- Holds a switch target beside a hoist's runway, one for each tank. The fitter must be able to set it anywhere between the posts that hold its bars, and move it later.
- Two level bars carry it: 20 mm square tubes with 1.5 mm walls, 194 mm apart between centres, front faces flush. Near the line's front end a vane of 4 mm sheet, 280 mm long, is welded to the lower bar's underside and reaches 40 mm ahead of the bars' front.
- The target is a mild steel comb, 10 mm thick along the line. Its root stands upright from 15 to 166 mm above the lower bar's centre and is joined to one upright edge of this part.
- Switches pass 45 mm ahead of the bars' front; apart from the target, stay within 30 mm.
- Load: its own weight and the odd knock.
- Wet air, some splashes.
- 480 a year.

The part has to slide, then grip, so it gets no holes that match the bars. It is a flat plate, 80 mm along the line and 220 mm high, which covers 16 mm of the lower bar and the whole of the upper one, with 10 mm to spare above.

Two 6.6 mm holes lie 16 mm inside the bars' centrelines. M6 screws pass through the space between the bars to a strap behind them and pinch the bars. Loosened, the whole set slides to a new tank position. The screws need only a light torque, which spares the bars' 1.5 mm walls.

The lower edge ends 4 mm above the lower bar's underside, because the vane lies right under the bar. A plate 10 mm longer would hang 6 mm below the bar, and couldn't be set at the vane or slid past it. This one passes 4 mm above the vane.

Mild steel S235, 4 mm thick, welds readily to the mild steel target and is painted against the wet. The straight edge, 220 mm long, gives the target's full 151 mm root a weld line. Outline and holes come off the laser in one cut, and there are no bends.

The part in CadQuery (millimetres):

```python
"""Station plate. Slides along the flag bars to suit its tank, and is clamped there by the strap behind them.

z = 0 is the plate's lower edge, 6 below the lower bar's centre. STATION_Z and STATION_SCREW_ZS count from the
runway's rail top, 14 above that centre.
"""

import cadquery as cq

CLEAR = {3: 3.2, 4: 4.5, 5: 5.5, 6: 6.6, 8: 9, 10: 11, 12: 13.5, 14: 15.5, 18: 18.5, 22: 22.5}  # clearance holes
STATION_PLATE, STATION_Z = (4, 80, 220), -20  # ends 4 above the lower bar's underside, to pass over the home vane
STATION_SCREW_ZS = (2, 164)

size = STATION_PLATE
d = CLEAR[6]

screws = (
    cq.Workplane("YZ", origin=(-size[0] / 2, 0, 0))
    .pushPoints([(0, z - STATION_Z) for z in STATION_SCREW_ZS])
    .circle(d / 2)
    .extrude(size[0])
)

result = cq.Workplane("XY").box(*size, centered=(True, True, False)).cut(screws)
```
